A film carriage stretches film between two driven rollers. The door covers them, and as it shuts it folds the film round them with three idlers that it carries.

From the hinge post, x away from the carriage's back, y towards the reel, in mm:
- Post: 16 across, with flanged bushes of 20 outside
- Rollers: 80 across, at (-90, 316) and (-90, 181)
- Idlers: 35 across, at (-163, 357), (-150, 218) and (-87, 110), held at both ends by M6 screws
- Bolts into floor and top, M12 bodies, at (-1, 397)
- Two upright walls of 1.9 sheet, made separately and welded in between panel and flanges at y = 370 and 115, keep hands off the rollers from the sides
- Floor and top: 617 apart
- Opens 70° with the rollers in place
- The operator must see the film but not reach it
- Film pull on the middle idler: up to 275 N
- 300 a year

The idlers must swing past fixed rollers, so the two furthest from the hinge sit on fingers that follow an arc about the post, and the third on short straight ones. Panel and fingers are one sheet of 3.04 mm S235, laser-cut and folded into a channel. Its two flanges hold the idlers top and bottom.

On these arcs the idlers pass the rollers with 4 to 6 mm to spare. The curved fingers are 28 mm wide near the idler and broaden towards the panel. The middle one carries 137 N per flange. Even across its length that gives 137 x 115 mm / 397 mm³ = 40 MPa.

The channel is 607 mm high. It stands 4.5 mm above the floor, with 5.5 mm free on top for welding tolerance. The 20 mm bush holes are reamed in line after folding and after the walls are welded in, so the hinge does not bind.

An ear beyond the panel takes the bolts. Slots 8 mm wide show the film and keep fingers out.

The part in CadQuery (millimetres):

```python
"""Door. Its panel covers both rollers. The flanges' fingers carry three idlers, and an ear beyond the panel takes the bolts.

Here the hinge post stands at x = 395, y = 296, and y runs away from the reel, against the brief's. The floor's upper face is at z = 39.57."""

import math
import cadquery as cq

T3 = 3.04
T10 = 9.53
BEND_R = {T3: 4}
CLEAR = {6: 6.6, 12: 13}  # clearance holes
CRUSH_Z = 12
CRUSH_TRAVEL = 15
FLOOR_Z = CRUSH_Z + T3 + CRUSH_TRAVEL
TOP_Z = 657
BACK_X = 200
FLOOR = FLOOR_Z + T10
DOOR_POST = (395, 296)
DOOR_X = 428
DOOR_Y = (-78, 262)
DOOR_BOLT = (394, -101)
DOOR_GAP = 4.5
END_PLAY = 1
DOOR_Z = (FLOOR + DOOR_GAP, TOP_Z - DOOR_GAP - END_PLAY)
GUIDE_R, GUIDE_ANGLE, FINGER_R, FINGER_ANGLE = 392, 245.5, 265, 235.5  # guide and first idler, about the door's post


def polar(radius, angle, about=(0, 0)):
    return about[0] + radius * math.cos(math.radians(angle)), about[1] + radius * math.sin(math.radians(angle))


def outline(points):
    """A closed wire from its corners (x, y) or (x, y, radius). The first corner is sharp."""
    spots = [cq.Vector(p[0], p[1]) for p in points]
    wire, end = cq.Workplane("XY").moveTo(spots[0].x, spots[0].y), spots[0]
    for k in range(1, len(points)):
        spot, radius = spots[k], points[k][2] if len(points[k]) > 2 else 0
        if not radius:
            wire, end = wire.lineTo(spot.x, spot.y), spot
            continue
        back, on = (spots[k - 1] - spot).normalized(), (spots[(k + 1) % len(spots)] - spot).normalized()
        half = back.getAngle(on) / 2
        reach, sag = radius / math.tan(half), radius * (1 / math.sin(half) - 1)
        start, middle = spot + back * reach, spot + (back + on).normalized() * sag
        if (start - end).Length > 1e-5:
            wire = wire.lineTo(start.x, start.y)
        end = spot + on * reach
        wire = wire.threePointArc((middle.x, middle.y), (end.x, end.y))
    return wire.close()


def block(x0, x1, y0, y1, z0, z1):
    return cq.Workplane("XY").box(x1 - x0, y1 - y0, z1 - z0, centered=False).translate((x0, y0, z0))


DOOR_IDLERS = {"guide idler": polar(GUIDE_R, GUIDE_ANGLE, DOOR_POST), "first idler": polar(FINGER_R, FINGER_ANGLE, DOOR_POST), "second idler": (308, 186)}

(low, top), (left, right) = DOOR_Z, DOOR_Y
(bx, by), ear = DOOR_IDLERS["second idler"], DOOR_BOLT[1] - 20


def crook(radius, angle, *corners):
    return [(*polar(radius + out, angle + turn, DOOR_POST), r) for out, turn, r in corners]


outer = crook(GUIDE_R, GUIDE_ANGLE, (24, 10, 150), (14, -1.9, 12), (-14, -1.9, 12), (-16, 10, 150))
inner = crook(FINGER_R, FINGER_ANGLE, (23, 13, 150), (14, -3, 12), (-14, -3, 12), (-7, 11, 150))
fingers = [(440, left), (414, left, 3), (414, ear, 6), *outer, (365, -62, 20), (365, 14, 15), *inner, (356, 48, 10), (356, by - 13, 10), (bx - 13, by - 13, 12),
           (bx - 13, by + 13, 12), (379, by + 13, 15), (379, DOOR_POST[1] + 17, 15), (414, DOOR_POST[1] + 17, 15), (414, right, 3), (440, right)]

channel = block(BACK_X, DOOR_X, -200, 330, low, top).edges("|Y and >X").fillet(BEND_R[T3] + T3)
hollow = block(BACK_X, DOOR_X - T3, -200, 330, low + T3, top - T3).edges("|Y and >X").fillet(BEND_R[T3])
door = channel.cut(hollow).intersect(outline(fingers).extrude(TOP_Z))

# sight slots, too narrow for a finger
slots = [(y, z + 110) for y in range(left + 26, right - 20, 18) for z in (95, 350)]
door = (
    door.copyWorkplane(cq.Workplane("YZ", origin=(DOOR_X, 0, 0)))
    .pushPoints(slots)
    .slot2D(220, 8, 90)
    .cutBlind(-2 * T3)
)

door = (
    door.copyWorkplane(cq.Workplane("XY", origin=(0, 0, top)))
    .pushPoints(list(DOOR_IDLERS.values()))
    .hole(CLEAR[6])
    .pushPoints([DOOR_POST])
    .hole(20)
    .pushPoints([DOOR_BOLT])
    .hole(CLEAR[12])
)

result = door
```
